In a normally closed gas valve a piezo stack lifts the diaphragm by only 0.04 mm. This part carries that lift down from the top of the stack. Heights are from the top of the diaphragm's hub.

- Hub: a pin 6.03 mm across and 2.5 long, to be lifted. The diaphragm's 0.15 mm web may take no torque.
- Closing spring: 11 across, inside this part, pushing it down with 152 N.
- A fixed bridge, 5 x 5 mm, crosses the axis with its underside at 14. It is slid in at 17.3.
- Stack: 11.5 across, standing on the bridge inside this part, up to 87.
- An adjusting nut and a locknut, M14 x 0.5, grip it between 63 and 74 and jam together.
- Guide: bore 14.2, up to 39, with rubber rings at 26 and 36.
- From 20 to 50 °C it may grow by no more than 0.005 mm.
- Cleanroom air. 3,000 a year.

Heat sets the material. Over 71 mm, stainless steel would grow 71 x 17 x 10⁻⁶ x 30 K = 0.036 mm, nearly the whole lift. Invar, at about 1.5 x 10⁻⁶, grows 0.003. It rusts, so it is nickel plated.

The shape is a tube, because spring and stack stand inside: 14 mm outside, 11.8 bore, 74 long, drilled and reamed from ground bar. A floor 3 mm thick carries the spring, and its 6.0 hole presses onto the pin.

The full wall has 45 mm², so 152 N stretches it by 152 x 71 / (45 x 140,000) = 0.002 mm and little lift is lost.

Two windows, 6 wide and 12 long, run from 12.2 to 24.2. They let the bridge in at its raised height and end below the lower rubber ring.

Flats 13 mm apart, from 47 to 57, stand clear above the guide. A spanner there takes the nuts' torque, which would otherwise reach the web.

The model, in CadQuery:

```python
"""Stem."""

import cadquery as cq

SHANK_HOLE = 6
STEM_D = 14
STEM_BORE = 11.8
STEM_L = 74
STEM_FLOOR = 3
STEM_WINDOW_W, STEM_WINDOW_L, STEM_WINDOW_Z = 6, 12, 18.2  # from the stem's foot; the bridge passes over the free spring
STEM_AF, STEM_FLAT_L, STEM_FLAT_Z = 13, 10, 52  # a spanner holds the stem here while the nuts are set

stem = (
    cq.Workplane("XY")
    .circle(STEM_D / 2)
    .extrude(STEM_L)
    .edges("%CIRCLE")
    .chamfer(0.4)
    .faces(">Z")
    .workplane()
    .cboreHole(SHANK_HOLE, STEM_BORE, STEM_L - STEM_FLOOR)
)

window = (
    cq.Workplane("YZ", origin=(0, 0, STEM_WINDOW_Z))
    .slot2D(STEM_WINDOW_L, STEM_WINDOW_W, 90)
    .extrude(STEM_D, both=True)
)

flats = (
    cq.Workplane("XY", origin=(0, 0, STEM_FLAT_Z))
    .pushPoints([(-(STEM_AF + STEM_D) / 2, 0), ((STEM_AF + STEM_D) / 2, 0)])
    .box(STEM_D, STEM_D, STEM_FLAT_L)
)

result = stem.cut(window).cut(flats)
```
